Right-hand end plate for the pump bay of a benchtop centrifuge, 2,000 a year. Datum: rotor axis, z = 0 on the chassis, rear +y, mm. It joins the end, at x = 163.5, of a cover sheet that runs through (y,z) (159,164), (178,164), (178,260), (365,260) and down, with outside corners R15 and R8.

The housing's rear edge is at y = 160.5 at the bottom and 158.8 at z = 164. Both are lowered past a bulkhead that reaches x = 160 at y 162 to 180. It then sits on the chassis over two tapered 4 mm pins, 8 mm high, at x = 151, y = 240 and 340; no screw can be reached there. The pump's motor, 110 mm across, points at this plate from x = 100, centred on y = 290, z = 106, and draws cooling air. Fingers must stay out.

This plate closes the end of the cover, locates its lower edge and lets in the pump's air. It is 1.5 mm DC01 steel, laser-cut and folded once, then welded to the cover and powder-coated with it.

The outline follows the cover's profile, with the same R15 and R8 corners. The front edge leans with the housing and keeps a gap of 0.5 mm along its height.

A flange at the bottom turns inward onto the chassis. Its two 4.6 mm holes drop over the pins with 0.3 mm all round, so the lower edge is held sideways without screws. The flange starts at y = 228; carried on to the front, it would strike the bulkhead as the cover comes down. Cut back only to 0.5 mm from the bulkhead, it would leave a lip 4.5 mm wide from there to the front edge. A press brake needs about 7 mm to fold 1.5 mm steel at this radius, so the lip couldn't be folded with the flange. In front of y = 228 the wall therefore runs down flat to z = 0.5, 3.5 mm clear of the bulkhead, with a relief cut 2 mm wide, up to z = 4, where the fold begins.

Twelve slots, 100 × 4 mm at a pitch of 9 mm, lie centred on the pump's motor. They open about 12 × 397 = 4,800 mm², and are too narrow for a finger.

CAD program (CadQuery, mm):

```python
"""Right side. Here z = 0 is the bench, 38 mm below the chassis's top, the brief's datum."""

from math import radians, tan
import cadquery as cq

half_width = 165
belt_z = 38
top_z = 202
side_draft = 0.6
housing_rear = 160.5
body_rear = 365
seam_gap = 0.5
cover_t = 1.5
cover_front = 178
cover_z = 298
cover_r = 15
cover_rear_r = 8
cover_pins = [(151, y) for y in (240, 340)]
exhaust_y = 212
pump_y = 290
relief_w = 2
relief_h = 4
wall_gap = 0.5
lean = tan(radians(side_draft))
cover_seam = housing_rear + seam_gap - (top_z - belt_z) * lean

flange_x = half_width - cover_t / 2 - 22
bend_x = half_width - 2 * cover_t
bend_z = belt_z + 2 * cover_t
front = housing_rear + seam_gap

# The section of the bent sheet; the inside radius is one thickness.
sheet = (
    cq.Workplane("XZ", origin=(0, body_rear, 0))
    .moveTo(flange_x, belt_z)
    .lineTo(bend_x, belt_z)
    .tangentArcPoint((half_width, bend_z), relative=False)
    .lineTo(half_width, cover_z)
    .lineTo(half_width - cover_t, cover_z)
    .lineTo(half_width - cover_t, bend_z)
    .tangentArcPoint((bend_x, belt_z + cover_t), relative=False)
    .lineTo(flange_x, belt_z + cover_t)
    .close()
    .extrude(body_rear - cover_seam)
)

# The outline seen from the side, its front edge leaning with the housing.
outline = (
    cq.Workplane("YZ")
    .polyline([
        (front, belt_z),
        (front, bend_z),
        (front - (top_z - bend_z) * lean, top_z),
        (cover_front, top_z),
        (cover_front, cover_z),
        (body_rear, cover_z),
        (body_rear, bend_z),
        (body_rear - 6, bend_z),
        (body_rear - 6, belt_z),
    ])
    .close()
    .extrude(half_width + cover_t)
)

# In front of y = 228 there is no fold, to pass the bulkhead.
# The cover's left end has a lip 4.5 mm wide there, and needs the same change; its cut also passes the pump's exhaust at exhaust_y.
flange_front = exhaust_y + 16
passage = cq.Workplane("XY", origin=(0, cover_seam, belt_z)).box(
    half_width + cover_t, flange_front - cover_seam, bend_z - belt_z, centered=False
)

# The wall runs down flat there, and a relief cut parts it from the fold.
relief = cq.Workplane("XY", origin=(0, flange_front - relief_w, belt_z)).box(
    half_width + cover_t, relief_w, relief_h, centered=False
)
flat_wall = cq.Workplane("XY", origin=(half_width - cover_t, front, belt_z + wall_gap)).box(
    cover_t, flange_front - relief_w - front, bend_z - belt_z - wall_gap, centered=False
)

side = sheet.intersect(outline).cut(passage).cut(relief).union(flat_wall)
side = side.edges("|X").edges(">Z").edges("<Y").fillet(cover_r)
side = side.edges("|X").edges(">Y").edges(">Z").fillet(cover_rear_r)

pins = (
    cq.Workplane("XY", origin=(0, 0, belt_z))
    .pushPoints(cover_pins)
    .circle(4.6 / 2)
    .extrude(cover_t)
)

# air inlet in front of the pump's fan
inlet = (
    cq.Workplane("YZ", origin=(half_width, pump_y, 144))
    .rarray(1, 9, 1, 12)
    .slot2D(100, 4)
    .extrude(-cover_t)
)

result = side.cut(pins).cut(inlet)
```
